This part turns hand effort into thrust in a honey press.

Heights are from the underside of the crossbar:
- The bar is 22 mm high and holds a nut, M18 x 2.5 - 6H, right hand, 19 mm long from the underside up, with a 15.5 mm minor diameter. The screw is put in from above.
- Below, its end turns in a socket with a 15.5 mm bore, 17 mm long, under a funnel 8 mm deep. The seat is a 118 degree drill point. The end goes from 28 mm to 279 mm below the bar.
- Above, a handle tube, 25 mm in diameter with a 2 mm wall, is welded on. It has a 15.25 mm hole in its underside for the screw's end. At the lowest point fingers need 25 mm between handle and bar.
- 4 kN thrust with 15 N m of torque; 5.5 kN at worst.
- Oiled, washed, near food. 3,000 a year.

Adding up the lowest position gives the length: 279 mm below the bar, 22 for the bar and about 27 for fingers make 328. A spigot of 6 mm for the handle brings it to 334.

I turn it from 18 mm bright 304 bar. The thread is cut between collet and centre, so both ends are plain, 15 mm in diameter. The lower one is 40 mm long: it passes the nut's 15.5 mm bore, fills the socket and gives the collet its grip. Its end is a blunt cone of 118 degrees with a 4 mm flat, to match the seat. The upper one locates the handle for welding.

The thread's core is 15.2 mm. At 4 kN and 15 N m it sees 22 MPa in compression and 22 in shear, about 44 combined. Its lead angle is under 3 degrees, so the pressure holds when the hands let go. The chamfer at the thread's lower end helps it start in the nut; the one at the upper end leaves room for the weld under the handle.

The model, in CadQuery:

```python
"""Screw, upright: Z = 0 is the flat of its lower end, not the crossbar's underside."""

from math import radians, tan
import cadquery as cq

SCREW_D, PITCH, THREAD_DEPTH, THREAD_ROOT = 18, 2.5, 1.4, 0.65
SCREW_L, SCREW_IN_HANDLE = 334, 6
TIP_D, TIP_L, TIP_FLAT, POINT = 15, 40, 4, 118  # both ends are plain; the tip's blunt cone bears in the socket's drill point
POINT_SLOPE = tan(radians(90 - POINT / 2))
TIP_CONE, LEAD_IN = (TIP_D - TIP_FLAT) / 2 * POINT_SLOPE, (SCREW_D - TIP_D) / 2
THREAD_TURNS = int((SCREW_L - TIP_L) / PITCH)


def thread_groove(floor, mouth, width):
    """One turn of a 60 degree groove, from its floor of this width to the radius of its mouth."""
    flank = abs(mouth - floor) * tan(radians(30))
    helix = cq.Wire.makeHelix(PITCH, PITCH, SCREW_D / 2)
    return (
        cq.Workplane("XZ")
        .polyline([(floor, -width / 2), (mouth, -width / 2 - flank), (mouth, width / 2 + flank), (floor, width / 2)])
        .close()
        .sweep(helix, isFrenet=True)
    )


tip, major, end = TIP_D / 2, SCREW_D / 2, SCREW_L - SCREW_IN_HANDLE
groove = thread_groove(major - THREAD_DEPTH, major + 0.1, THREAD_ROOT)
thread = (
    cq.Workplane("XY")
    .pushPoints([(0, 0, TIP_L + i * PITCH) for i in range(-1, THREAD_TURNS - 1)])
    .eachpoint(lambda loc: groove.val().moved(loc))
)
screw = (
    cq.Workplane("XZ")
    .polyline([(0, 0), (TIP_FLAT / 2, 0), (tip, TIP_CONE), (tip, TIP_L - LEAD_IN), (major, TIP_L),
               (major, end - LEAD_IN), (tip, end), (tip, SCREW_L), (0, SCREW_L)])
    .close()
    .revolve(360, (0, 0, 0), (0, 1, 0))
    .cut(thread)
)

result = screw
```
